The hand shell of a prosthesis needs a soft lining between its nylon wall, 2.2 mm thick and up to about 8 mm toward the fingers, and the residual hand. It is made to measure, 200 a year, and gets sweat, rain and rinsing.

The shell's inner surface comes from the wearer's scan. It is open at the wrist (x = 12), at the little finger and at the palm, where the hand slides in past the edge. Datum: wrist axis, x to the fingers, y to the thumb, z out of the back of the hand.

Openings in the shell:
- 4.2 mm holes in the back at (x, y) = (41, -12), (27, 26), (42, 24), and in the palm at (32, -24), (53, 5).
- 3 mm vents in the palm at x = 42 and 50, y = -21, -13 and -5.
- A window in the back, x = 47.4 to 61.0, y = -1.3 to 13.3. A slider runs over it at z = 19.5, and skin must not get in.

It has to come out by hand for cleaning.

I make it in silicone for skin contact and washing, pressed in a mould printed from the same scan as the shell. The core leaves through the wrist opening as the liner is peeled off.

The lining is 1.4 mm thick with 0.1 mm to the shell. At the palm and the little finger it stands about 2.5 mm past the nylon, and at the wrist 2 mm, so the hand meets only silicone on its way in. The edge round the little finger is rounded.

Five mushroom studs hold it: 4 mm shanks, and 5.4 mm heads that snap through the 4.2 mm holes and can be pushed back.

The window would leave an edge and a hole above the skin, so a pad on the liner fills it. It is 13 by 14 mm, 0.3 mm smaller all round, and ends 0.8 mm below the slider's track so that the slider never drags on it. The vents repeat the shell's.

CAD program (CadQuery, mm):

```python
"""Hand liner."""

import math
import cadquery as cq

KNUCKLE_BENT, MIDDLE_BENT = 45, 40
INNER_LONG = 43
FINGERS = {  # knuckle, splay, roll, pitch
    "index": ((89, 33, 4), -9, -1, -2),
    "middle": ((87, 8, 2), -12, -3, 6),
    "ring": ((82, -18, -1), -18, 1, 10),
}
GAP = 0.3  # between printed faces that move
CORD_D = 0.8
CORD_Y = -2.6
CORD_SLOPE = 78
SMALL_WHEEL_ROOT, GUIDE_WHEEL_ROOT = 5.6, 7.2
SHEAVE_AT = (-7.2, -3.3)
WINDING_R, NOSE_AT, NOSE_R = 4.4, (8.5, -2), 3  # the drum, and the nose over which the cord runs to its anchor
GUIDE_Z = {"index": 21.5, "middle": 21.5, "ring": 19.5}  # heights of the guide sheaves
BASE_TOP = 10.5
SHELL_WALL, LINER_T, LINER_GAP, LINER_LIP, LIP_R = 2.2, 1.4, 0.1, 2.5, 0.6
SLICE_X = 40  # the palm and the thumb side follow the wearer's hand
HAND = [
    (-44, 0.42, 0.15, 0, [(18, -9), (22, 1), (30, 8), (42, 13), (54, 14), (62, 10), (66, 0), (66, -12), (60, -21), (47, -28), (34, -29), (22, -21)]),
    (-40, 0.42, 0.15, 0, [(16, -9), (20, 1), (29, 9), (41, 14), (53, 15), (62, 11), (66, 0), (65, -12), (59, -22), (46, -29), (32, -30), (20, -22)]),
    (-30, 0.22, 0.08, 3, [(6, -5), (10, 8), (24, 15), (40, 17), (54, 17), (64, 12), (68, 0), (65, -13), (57, -23), (42, -31), (26, -32), (12, -21)]),
    (-15, 0.06, 0, 6, [(-12, -3), (-5, 14), (18, 19), (38, 19), (55, 18), (66, 12), (68, 0), (65, -13), (56, -22), (40, -25), (17, -27), (-4, -21)]),
    (6, 0, 0, 6, [(-18, -2), (-9, 16), (16, 20), (38, 20), (57, 19), (70, 14), (73, 2), (70, -11), (59, -20), (40, -23), (16, -27), (-8, -21)]),
    (24, 0, 0, 5, [(-14, -2), (-6, 14), (18, 19), (40, 20), (58, 20), (71, 16), (74, 4), (72, -9), (61, -19), (42, -24), (17, -29), (-5, -21)]),
    (36, 0, 0, 5, [(-5, -3), (3, 10), (23, 16), (43, 17), (60, 18), (72, 15), (75, 5), (73, -8), (63, -17), (44, -22), (22, -26), (2, -18)]),
    (45, 0, 0, 4, [(9, -3), (15, 6), (31, 11), (47, 13), (61, 14), (70, 11), (74, 3), (71, -6), (62, -13), (47, -16), (30, -17), (15, -13)]),
    (50, 0, 0, 2, [(29, -2), (33, 3), (41, 6), (51, 7), (58, 7), (63, 5), (65, 1), (63, -3), (58, -6), (50, -7), (41, -8), (33, -6)]),
]
LINER_START = 10
PALM_EYE, PALM_LEVELS = (35, 8, 15), (4, -45)
PALM_RIM = [(-5, -27, -27), (12, -24, -27), (24, -17, -27), (32, -4, -25), (42, 9, -22), (53, 20, -21), (58, 34, -19), (54, 45, -12), (42, 49, -6), (28, 48, -11), (14, 43, -16), (-5, 36, -20), (-14, 5, -25)]
HAND_STUDS = [((41, -12, 0), (0, 0, 1)), ((27, 26, 0), (0, 0, 1)), ((42, 24, 0), (0, 0, 1)), ((32, -24, 0), (0, 0, -1)), ((53, 5, 0), (0, 0, -1))]
STUD_D, STUD_HEAD_D, STUD_HEAD_H = 4, 5.4, 1.4
HAND_VENTS = (46, -13, -10)
VENT_PITCH = 8
VENT_GRID = (2, 3)
VENT_D = 3
TRACK_Y, DECK_Z, SLIDER_X, CORD_Z = 6, 19.5, 40, 26.3
SLIDER_L = 13
FOOT_W = 14
WINDOW_DEPTH, PLUG_SINK = 12, 0.8  # the slider goes in from inside the shell; a pad of the liner fills its window
BAR_SHORT = 12
BAR_LONG = 24
OVER_TRAVEL = 4  # spare stroke of the slider beyond the straight and the closed fingers
LITTLE_FINGER_RIM = cq.Plane(
    cq.Vector(SLICE_X, HAND[1][0], 0),
    cq.Vector(1, HAND[1][1], 0),
    cq.Vector(-HAND[1][1], 1, HAND[1][2]),
)
SHEAVE_R, GUIDE_R = ((root + CORD_D) / 2 for root in (SMALL_WHEEL_ROOT, GUIDE_WHEEL_ROOT))  # to the middle of the cord


def unit(angle):
    return complex(math.cos(angle), math.sin(angle))


def tendon_length(link, knuckle, middle):
    """From the sheave to the nose, at these angles of the joints. Each wheel is its centre (x + iz, on the inner link) and its radius, negative on the cord's palm side."""
    def span(a, b):
        run, step = b[0] - a[0], b[1] - a[1]
        return math.sqrt(abs(run) ** 2 - step ** 2), math.atan2(run.imag, run.real) - math.asin(step / abs(run))

    knuckle, middle = math.radians(knuckle), math.radians(middle)
    sheave, drum = (complex(*SHEAVE_AT) * unit(knuckle), SHEAVE_R), (link, WINDING_R + CORD_D / 2)
    nose = (link + complex(*NOSE_AT) * unit(-middle), -NOSE_R - CORD_D / 2)
    wheels = [sheave, drum, nose] if span(drum, nose)[1] > span(sheave, drum)[1] else [sheave, nose]
    spans = [span(a, b) for a, b in zip(wheels, wheels[1:])]
    headings = [knuckle - math.radians(CORD_SLOPE), *(heading for _, heading in spans), -middle]
    return sum(length for length, _ in spans) + sum(radius * (b - a) for (_, radius), a, b in zip(wheels, headings, headings[1:]))


def mount_at(finger):
    knuckle, splay, roll, pitch = FINGERS[finger]
    return (
        cq.Location(cq.Vector(*knuckle))
        * cq.Location((0, 0, 0), (0, 0, 1), splay)
        * cq.Location((0, 0, 0), (1, 0, 0), roll)
        * cq.Location((0, 0, 0), (0, 1, 0), pitch)
    )


def point_in(place, point):
    return cq.Vector(*(place * cq.Location(point)).toTuple()[0])


def cord_in_mount(top):
    """From a height down to the back of the mount's sheave."""
    slope = math.radians(CORD_SLOPE)
    x, z = SHEAVE_AT[0] - SHEAVE_R * math.sin(slope), SHEAVE_AT[1] - SHEAVE_R * math.cos(slope)
    return cq.Vector(x - (top - z) / math.tan(slope), CORD_Y, top), cq.Vector(x, CORD_Y, z)


def bar_end(finger):
    """Where the finger's tendon leaves the balance bar."""
    along = {"index": BAR_LONG, "middle": SHEAVE_R - BAR_SHORT, "ring": -SHEAVE_R - BAR_SHORT}[finger]
    return cq.Vector(SLIDER_X, TRACK_Y + along, CORD_Z)


def guide_at(finger):
    """The middle of a guide sheave. One strand comes from the bar, the other goes down to the mount."""
    high, low = (point_in(mount_at(finger), point) for point in cord_in_mount(BASE_TOP))
    up = (high - low).normalized()
    ahead = up.cross(low - bar_end(finger)).cross(up).normalized()
    centre = low - ahead * GUIDE_R
    return centre + up * ((GUIDE_Z[finger] - centre.z) / up.z)


def slider_stroke(knuckle, middle):
    pull = tendon_length(INNER_LONG, KNUCKLE_BENT, MIDDLE_BENT) - tendon_length(INNER_LONG, knuckle, middle)
    spans = [guide_at(finger) - bar_end(finger) for finger in FINGERS]
    return sum(math.sqrt((math.hypot(span.x, span.y) + pull) ** 2 - span.y ** 2) - span.x for span in spans) / len(spans)


STROKE_OPEN = round(slider_stroke(0, 0), 1)
TRACK_END = SLIDER_X - round(STROKE_OPEN - OVER_TRAVEL, 1) + SLIDER_L / 2


def blend(rows, steps, count):
    """Rows at even steps, on smooth curves that pass through the given rows and don't overshoot them."""
    rates = [[(v - u) / h for u, v in zip(a, b)] for a, b, h in zip(rows, rows[1:], steps)]
    slopes = [rates[0], *([2 * p * q / (p + q) if p * q > 0 else 0 for p, q in zip(a, b)] for a, b in zip(rates, rates[1:])), rates[-1]]
    out = []
    for i in range(count):
        s, k = i * sum(steps) / (count - 1), 0
        while k < len(steps) - 1 and s > steps[k]:
            s, k = s - steps[k], k + 1
        t, h = s / steps[k], steps[k]
        out.append([(1 + 2 * t) * (1 - t) ** 2 * a + t * (1 - t) ** 2 * h * p + t * t * (3 - 2 * t) * b + t * t * (t - 1) * h * q
                    for a, b, p, q in zip(rows[k], rows[k + 1], slopes[k], slopes[k + 1])])
    return out


def hoop(points):
    return cq.Edge.makeSpline(points, periodic=True, parameters=list(range(len(points) + 1)))


def hand_body(depth):
    """The outside of the hand shell, or the room that lies depth under it."""
    rows = [(*row[:4], *(v for point in row[4] for v in point)) for row in HAND]
    rows = blend(rows, [math.hypot(b[0] - a[0], 0.6 * max(abs(v - u) for u, v in zip(a[4:], b[4:]))) for a, b in zip(rows, rows[1:])], 17)
    rings = [[cq.Vector(x, row[0] + row[1] * (x - SLICE_X) - row[2] * z, z) for x, z in zip(row[4::2], row[5::2])] for row in rows]
    rings = [hoop(ring).positions([k / 2 for k in range(2 * len(ring))], mode="parameter") for ring in rings]
    slices = []
    for k, (row, ring) in enumerate(zip(rows, rings)):
        across = cq.Vector(-row[1], 1, row[2]).normalized()
        along = [ring[(i + 1) % len(ring)] - ring[i - 1] for i in range(len(ring))]
        normals = [way.cross(b - a).normalized() for way, a, b in zip(along, rings[max(k - 1, 0)], rings[min(k + 1, len(rings) - 1)])]
        shift = -depth * sum(normal.dot(across) for normal in normals) / len(ring) if k > len(rings) / 2 else 0
        back, front, points = min(row[4::2]), max(row[4::2]), []
        for point, way, normal in zip(ring, along, normals):
            outward = way.cross(across).normalized()
            thicker = row[3] * ((point.x - back) / (front - back)) ** 2 if depth else 0
            points.append(
                point
                - cq.Vector(1, row[1], 0) * thicker
                + across * shift
                - outward * ((depth + shift * normal.dot(across)) / normal.dot(outward))
            )
        slices.append(cq.Wire.assembleEdges([hoop(points)]))
    return cq.Solid.makeLoft(slices)


def skin_point(solid, start, way):
    """The point where a ray leaves the solid, and the normal there."""
    start, way = cq.Vector(*start), cq.Vector(*way)
    inside = cq.Edge.makeLine(start, start + way * 100).intersect(solid)
    point = max((vertex.Center() for vertex in inside.Vertices()), key=lambda hit: hit.dot(way))
    skin = cq.Workplane(obj=solid).faces("not %PLANE").val()
    return point, skin.normalAt(point)


def seen_from(eye, point, z):
    eye, point = cq.Vector(*eye), cq.Vector(point)
    return eye + (point - eye) * ((z - eye.z) / (point.z - eye.z))


def palm_opening(margin):
    """Cuts the palm nearly square to its wall; the liner's opening is smaller by about margin, so that its edge pads the shell's."""
    rim = [seen_from(PALM_EYE, point, PALM_RIM[0][2]) for point in PALM_RIM]
    inward = [cq.Vector(0, 0, 1).cross(rim[(k + 1) % len(rim)] - rim[k - 1]).normalized() for k in range(len(rim))]
    rim = [point + way * (margin * ((point - cq.Vector(*PALM_EYE)).Length / (PALM_EYE[2] - point.z)) ** 2 * 0.8) for point, way in zip(rim, inward)]
    return cq.Solid.makeLoft([cq.Wire.assembleEdges([hoop([seen_from(PALM_EYE, point, z) for point in rim])]) for z in PALM_LEVELS], True)


def vents(start):
    """A grid of holes from a point inside the hand out through the nearer wall, top or bottom."""
    return (
        cq.Workplane("XY", origin=start)
        .rarray(VENT_PITCH, VENT_PITCH, *VENT_GRID)
        .circle(VENT_D / 2)
        .extrude(math.copysign(25, start[2]))
    )


def stud(outside, lining, start, way):
    """A mushroom stud that rises from the lining and snaps through the wall round it."""
    r, head = STUD_D / 2, STUD_HEAD_D / 2
    under, top = 0.1, STUD_HEAD_H
    point, normal = skin_point(outside, start, way)
    root = -lining.distance(cq.Vertex.makeVertex(*point.toTuple())) - LINER_T / 2
    side = normal.cross(cq.Vector(0, 1, 0)).normalized()
    return (
        cq.Workplane(cq.Plane(point, side, side.cross(normal)))
        .polyline([(0, root), (r, root), (r, under), (head, under), (head, under + 0.4), (r - 0.6, top), (0, top)])
        .close()
        .revolve(360, (0, 0, 0), (0, 1, 0))
    )


outside = hand_body(0)
lining = hand_body(SHELL_WALL + LINER_GAP)

liner = (
    cq.Workplane(obj=lining)
    .cut(cq.Workplane(obj=hand_body(SHELL_WALL + LINER_GAP + LINER_T)))
    .intersect(cq.Workplane(LITTLE_FINGER_RIM).workplane(offset=-LINER_LIP).rect(300, 300).extrude(200))
)
liner = liner.faces(cq.selectors.ParallelDirSelector(LITTLE_FINGER_RIM.zDir)).edges().fillet(LIP_R)
liner = (
    liner.intersect(cq.Workplane("YZ").workplane(offset=LINER_START).rect(300, 300).extrude(200))
    .cut(cq.Workplane(obj=palm_opening(LINER_LIP)))
    .cut(vents(HAND_VENTS))
)
for start, way in HAND_STUDS:
    liner = liner.union(stud(outside, lining, start, way))

# the pad that fills the slider's window, sunk below the track
pad = (
    cq.Workplane("XY", origin=(TRACK_END - GAP - SLIDER_L / 2, TRACK_Y, DECK_Z - PLUG_SINK))
    .rect(SLIDER_L, FOOT_W)
    .extrude(-WINDOW_DEPTH)
    .edges("|Z")
    .fillet(0.8 - GAP)
    .cut(cq.Workplane(obj=hand_body(SHELL_WALL + LINER_GAP + LINER_T / 2)))
)

result = liner.union(pad)
```
